Needed: the piston of a double-acting gripper cylinder, 1,000 a year.

- Bore 32 mm, air at up to 7 bar on either side, greased at assembly.
- The cylinder's end faces are 20.9 mm apart, and the stroke must be 7.9 mm. A rubber ring, 20 inside, 28 outside and 2 thick, is glued to each face to cushion the stop. It must not be crushed if it gives way.
- Bore seal: O-ring 26.5 x 3.
- The rod, 9.98 mm in diameter, enters from the front and is drawn up by an M5 x 12 countersunk screw from behind, whose head is 11.2 across. At least 7 mm of the screw should reach into the rod.
- No air may leak through the screw's hole; an O-ring 9.5 x 1.5 is available for this.
- The rod must sit true to the bore.

The stroke fixes the length: 20.9 less 7.9 of travel and two 2 mm cushions leaves 9 mm. That holds a 4 mm seal groove between two lands of 2.5. The groove's root is 26.8, which squeezes the 3 mm O-ring to 2.6, or 13%.

A hub, 20 across and 1.6 high, stands on each face. It centres the rubber ring and meets the cylinder's end after 0.4 mm of squeeze, before the rubber is crushed.

The front hub also lengthens the rod's socket to 7.1 mm, bored 10.02, so the rod sits true. A groove at 12.4 diameter in the socket squeezes the small O-ring by 19% round the rod and shuts the way to the screw hole. The 5.1 mm of metal behind the rod takes the countersunk head and leaves 7.2 mm of screw for the rod.

It is turned from 6061-T6, with socket, lands and groove in one chucking so that they run true to each other.

CAD program (OpenSCAD, mm):

```openscad
// Piston.

$fn = 96;
eps = 0.01;

LEAD_IN = 0.4;  // chamfer at the mouth of a fit
EDGE_BREAK = 0.3;
ROD_PLAY = 0.04;
PISTON_D = 31.8;
PISTON_LAND = 2.5;
PISTON_GROOVE_D = 26.8;
PISTON_GROOVE_W = 4;
HUB_D = 20;
HUB_H = 1.6;  // each hub meets its end of the cylinder before the bumper is crushed
SOCKET_Z = 5.5;  // the floor on which the rod's end bears
SOCKET_GROOVE_D = 12.4;
SOCKET_GROOVE_W = 2.1;
PISTON_L = 2 * PISTON_LAND + PISTON_GROOVE_W;
SCREW_HEAD_D = 11.2;
SCREW_CLEAR = 5.5;
SCREW_SUNK = 0.3;
ROD_D = 9.98;

r = PISTON_D / 2;
hub = HUB_D / 2;
root = PISTON_GROOVE_D / 2;
socket = (ROD_D + ROD_PLAY) / 2;
groove_end = PISTON_LAND + PISTON_GROOVE_W;
gland = SOCKET_GROOVE_D / 2;
rear = PISTON_L + HUB_H;

// rod socket with its seal groove, front hub and land, seal groove, rear land and hub
module body() {
    rotate_extrude()
        polygon([
            [0, SOCKET_Z], [socket, SOCKET_Z], [socket, SOCKET_GROOVE_W], [gland, SOCKET_GROOVE_W], [gland, 0], [socket, 0],
            [socket, LEAD_IN - HUB_H], [socket + LEAD_IN, -HUB_H],
            [hub - EDGE_BREAK, -HUB_H], [hub, EDGE_BREAK - HUB_H], [hub, 0],
            [r - LEAD_IN, 0], [r, LEAD_IN], [r, PISTON_LAND],
            [root, PISTON_LAND], [root, groove_end], [r, groove_end],
            [r, PISTON_L - LEAD_IN], [r - LEAD_IN, PISTON_L],
            [hub, PISTON_L], [hub, rear - EDGE_BREAK], [hub - EDGE_BREAK, rear], [0, rear]
        ]);
}

// clearance hole with a 90 degree countersink, open at the rear
module screw_hole() {
    sink = SCREW_HEAD_D / 2 + SCREW_SUNK;
    translate([0, 0, SOCKET_Z - 1])
        cylinder(h = rear - SOCKET_Z + 2, d = SCREW_CLEAR);
    translate([0, 0, rear - sink])
        cylinder(h = sink + eps, r1 = 0, r2 = sink + eps);
}

difference() {
    body();
    screw_hole();
}
```
